A 4 litre canister, 130 mm wide, 110 mm deep and 320 mm high, rides upright behind a robot's tail; an elastic cord, drawn round it from the tail, steadies it at mid-height, and this part carries it. The tail's end panel is 206 mm wide. From its centre line, with plus to the right as one looks from the robot's nose toward its tail, and from its lower edge, M6 nuts are at −75 and −20 mm, height 174, and at −75 mm, height 143. Their cap screws have heads 6 mm high. A mast fills the space from +7 mm rightward, and a push button reaches up to height 71 and must stay usable. Filled, the canister weighs up to 45 N, and ruts double that. Spray, spilled liquid and rain collect wherever they can. We build 20 robots a year, with one canister each.

The job is a small open tray hung from three screws. One piece of 2 mm DC01, laser-cut and folded, makes floor, back and three lips without a weld.

The floor lies at height 100, which leaves 27 mm above the button. The lips are 30 mm high and stand 1 mm off the canister, enough to hold its foot while the cord steadies it higher up. At the back the gap is 7.5 mm, which leaves 1.5 mm over the screw heads. The sheet alone wouldn't keep the canister there: the cord would draw it onto the heads, which can wear a hole in it. So two strips of solid EPDM rubber, 70 Shore A, 7 mm thick, 12 mm wide and 70 mm long, are glued upright to the back, centred at −92 and −45 mm, from height 112 to 182. They stand 1 mm proud of the heads and leave the canister 0.5 mm of play. The cord pulls higher up than the back reaches, so the canister leans on the strips' upper ends, which lie 3 mm above the highest head.

The tray is centred at −70 mm and ends at −2 mm, clear of the mast. On the left it overhangs the panel, so above lip height the back is cut off at the panel's edge, where it could bear on nothing.

In a rut 90 N acts 63.5 mm from the back, a moment of 5.7 N m. At the lowest screw hole 88 mm of width remains, so the stress is 5,700 / (88 × 2² / 6) = 97 MPa, which DC01 carries. Liquid around the canister runs out at the tray's open corners, and two 9 mm holes under its foot drain what creeps beneath it.

The model, in build123d:

```python
"""Bottle holder.

The part's origin is the middle of the canister's foot: at -70 from the panel's centre line, 100 above its lower edge
and 64.5 behind its outer face. +y points away from the panel. Heights in the constants count from the ground, where
the panel's lower edge is at 249.

Two rubber strips, 12 x 70 and 7 thick, are glued to the back's inner face at x = -22 and 25, from z = 12 to 82.
They keep the canister off the screw heads, and aren't modelled here.
"""

from functools import cache
from itertools import pairwise
from math import acos, tan
from build123d import *

CLEAR = {3: 3.4, 4: 4.5, 5: 5.5, 6: 6.6, 8: 8.5}  # clearance holes; tapped holes stand at the thread's size
FRAME_Z0 = 249
FRAME_Z1 = 449
SPINE_X = 101
TAIL_Y = 600
GAUGE = 26
ROWS = (FRAME_Z0 + GAUGE, FRAME_Z1 - GAUGE)
SPINE_HOLE_X = SPINE_X - GAUGE
PANEL = 2
BEND_R = 2
BOTTLE = (130, 110, 320)
BOTTLE_AT = (-70, 666.5, 349)
HOLDER_H = 30
HOLDER_HOLES = [(-SPINE_HOLE_X, ROWS[1]), (-20, ROWS[1]), (-SPINE_HOLE_X, 392)]
Y = Vector(0, 1, 0)
Z = Vector(0, 0, 1)
CUT = Mode.SUBTRACT


def grid(xs, ys):
    return [(x, y) for x in xs for y in ys]


def both(v):
    return -v, v


def strip(points, t, r):
    """The section of folded sheet: t thick about the line through the points, with bends of inner radius r."""
    line = [Vector(*p) for p in points]
    ways = [(b - a).normalized() for a, b in pairwise(line)]
    faces = []
    for side in both(t / 2):
        edges, last = [], line[0] + Z.cross(ways[0]) * side
        for corner, (a, b) in zip(line[1:], pairwise(ways)):
            reach = (r + t / 2) * tan(acos(a.dot(b)) / 2)
            start, end = corner - a * reach + Z.cross(a) * side, corner + b * reach + Z.cross(b) * side
            edges += [Edge.make_line(last, start), Edge.make_tangent_arc(start, a, end)]
            last = end
        faces.append([*edges, Edge.make_line(last, line[-1] + Z.cross(ways[-1]) * side)])
    ends = [Edge.make_line(p - Z.cross(w) * t / 2, p + Z.cross(w) * t / 2) for p, w in ((line[0], ways[0]), (line[-1], ways[-1]))]
    return Face(Wire([*faces[0], *faces[1], *ends]))


def holes(plane, points, d, reach=20):
    """Round holes in the part that is being built, reaching so far to each side of the plane."""
    extrude([plane * Pos(*p) * Face(Wire.make_circle(d / 2)) for p in points], amount=reach, both=True, mode=CUT)


def block(xs, ys, zs, mode=Mode.ADD):
    with Locations((sum(xs) / 2, sum(ys) / 2, sum(zs) / 2)):
        Box(*(abs(b - a) for a, b in (xs, ys, zs)), mode=mode)


SKIN_X = SPINE_X + PANEL


@cache
def make_bottle_holder():
    x, front, back = BOTTLE[0] / 2 + PANEL, TAIL_Y + 1.5 * PANEL - BOTTLE_AT[1], BOTTLE[1] / 2 + PANEL
    low, inset = -PANEL / 2, BEND_R + PANEL / 2
    with BuildPart() as holder:
        along = strip([(front, ROWS[1] + 12 - BOTTLE_AT[2]), (front, low), (back, low), (back, HOLDER_H)], PANEL, BEND_R)
        extrude(Plane.YZ * along, amount=x - inset - PANEL, both=True)
        across = strip([(-x, HOLDER_H), (-x, low), (x, low), (x, HOLDER_H)], PANEL, BEND_R)
        extrude(Plane.XZ.offset(-front - inset - PANEL) * across, amount=back - front - 2 * (inset + PANEL), dir=Y)
        block((-x, -SKIN_X - BOTTLE_AT[0]), (front - PANEL, front + PANEL), (HOLDER_H, BOTTLE[2]), CUT)
        holes(Plane.XZ.offset(-front), [(hx - BOTTLE_AT[0], hz - BOTTLE_AT[2]) for hx, hz in HOLDER_HOLES], CLEAR[6], PANEL)
        holes(Plane.XY, grid(both(40), [0]), 9)  # drains
    return holder.part


result = make_bottle_holder()
```
